A removable gripper hangs beneath an underwater vehicle's round hull. Design the piece that joins its barrel to the hull.

Datum: the hull's axis, z up, y sideways.
- Hull underside: cylinder of 57.5 mm radius.
- Gripper barrel: 36 mm in diameter, parallel to the hull, its axis at z −78.
- Four captive M4 nuts in the hull, 16 mm apart lengthwise and 44 mm across, seated at z −49.5. Screws come from below.
- On each side a skid lug slopes down; its inner face runs from y 23, z −53.7 to y 29.6, z −64.3.
- Load: 10 N downward, 195 mm ahead of the clamp's middle, plus the gripper's own 4.5 N.
- The barrel must neither slide nor turn, yet come off with one hex key.
- Fresh and sea water. 120 a year.

The piece has to fit a large cylinder above, a small one below and a sloping lug on each side. Printed PA12 takes all these faces in one block and needs no corrosion protection.

The four hull screws also do the clamping. A 2 mm slit runs from the bore out through one side, so the two screws there close the clamp on the barrel as they pull it to the hull. The other side stays solid. The bore is 36.06 mm, so little of the slit is used up before it grips. A 3 mm strap passes beneath the barrel; at its ends the recesses for the screw heads cut into it and leave 1.3 mm at the thinnest.

The block is 28 mm long, which surrounds screws set 16 mm apart. The load's moment is 10 × 195 = 1.95 N m; over 16 mm and two screws that adds about 61 N to each. The gripper's own 4.5 N acts nearer the clamp; even at the full 195 mm it would bring this to 88 N, little for M4.

The screw heads seat 6.5 mm below the barrel's axis, so M4 × 40 screws reach through the nuts. The block is 53 mm wide, and its upper corners are cut away 0.3 mm clear of the lugs.

The part in CadQuery (millimetres):

```python
"""Gripper clamp. The origin is on the barrel's axis at the clamp's middle, 78 mm below the hull's axis; x runs forward, z up."""

import math
import cadquery as cq

CLEARANCE = {2.5: 2.8, 3: 3.4, 4: 4.5}
AXIS_Z = 117
HULL_R = 57.5
SKID_T = 6
SKID_ANGLE = 148
SKID_SOLE_R = 136.6
SKID_H = 78.9
RIB_T, RIB_X, RIB_H = 6, (190, 348), 12.5
GRIP_Z = 39
BARREL_OD = 36
CLAMP_X = 315
CLAMP_L = 28
CLAMP_W = 53
CLAMP_SCREWS = (16, 44)
CLAMP_SLIT = 2
STRAP_T = 3
STRAP_SEAT = 6.5

half, hull_z = CLAMP_L / 2, AXIS_Z - GRIP_Z

clamp = (
    cq.Workplane("XY", origin=(0, 0, -STRAP_SEAT))
    .box(CLAMP_L, CLAMP_W, 30 + STRAP_SEAT, centered=(True, True, False))
    .edges("|Z")
    .fillet(3)
)
clamp = clamp.union(cq.Workplane("YZ").circle(BARREL_OD / 2 + STRAP_T).extrude(half, both=True))

hull = cq.Workplane("YZ", origin=(0, 0, hull_z)).circle(HULL_R + 0.02).extrude(CLAMP_L, both=True)
clamp = clamp.cut(hull)

# The skid's sole, with y towards the hull's axis and the normal inboard
sin_a, cos_a = math.sin(math.radians(SKID_ANGLE)), math.cos(math.radians(SKID_ANGLE))
skid = cq.Plane(
    origin=(-CLAMP_X, SKID_SOLE_R * sin_a, hull_z + SKID_SOLE_R * cos_a),
    xDir=(1, 0, 0),
    normal=(0, cos_a, -sin_a),
)
rib = (
    cq.Workplane(skid)
    .moveTo(RIB_X[0], SKID_H - RIB_H - 0.3)
    .rect(RIB_X[1] - RIB_X[0], RIB_H + 0.3 + 5, centered=False)
    .extrude(SKID_T / 2 + RIB_T + 0.3)
)
clamp = clamp.cut(rib).cut(rib.mirror("XZ"))

bore = BARREL_OD / 2 + 0.03
barrel = (
    cq.Workplane("XY")
    .polyline([
        (-half, 0),
        (-half, bore + 0.6),
        (0.6 - half, bore),
        (half - 0.6, bore),
        (half, bore + 0.6),
        (half, 0),
    ])
    .close()
    .revolve(360, (0, 0, 0), (1, 0, 0))
)
clamp = clamp.cut(barrel)

slit = cq.Workplane("XY").box(2 * CLAMP_L, CLAMP_W, CLAMP_SLIT, centered=(True, False, True))
clamp = clamp.cut(slit)

seats = cq.Workplane("XY", origin=(0, 0, -STRAP_SEAT)).rarray(*CLAMP_SCREWS, 2, 2)
heads = seats.circle(7.6 / 2).extrude(-20)
holes = (
    cq.Workplane("XY", origin=(0, 0, -STRAP_SEAT))
    .rarray(*CLAMP_SCREWS, 2, 2)
    .circle(CLEARANCE[4] / 2)
    .extrude(45)
)
clamp = clamp.cut(heads).cut(holes)

result = clamp
```
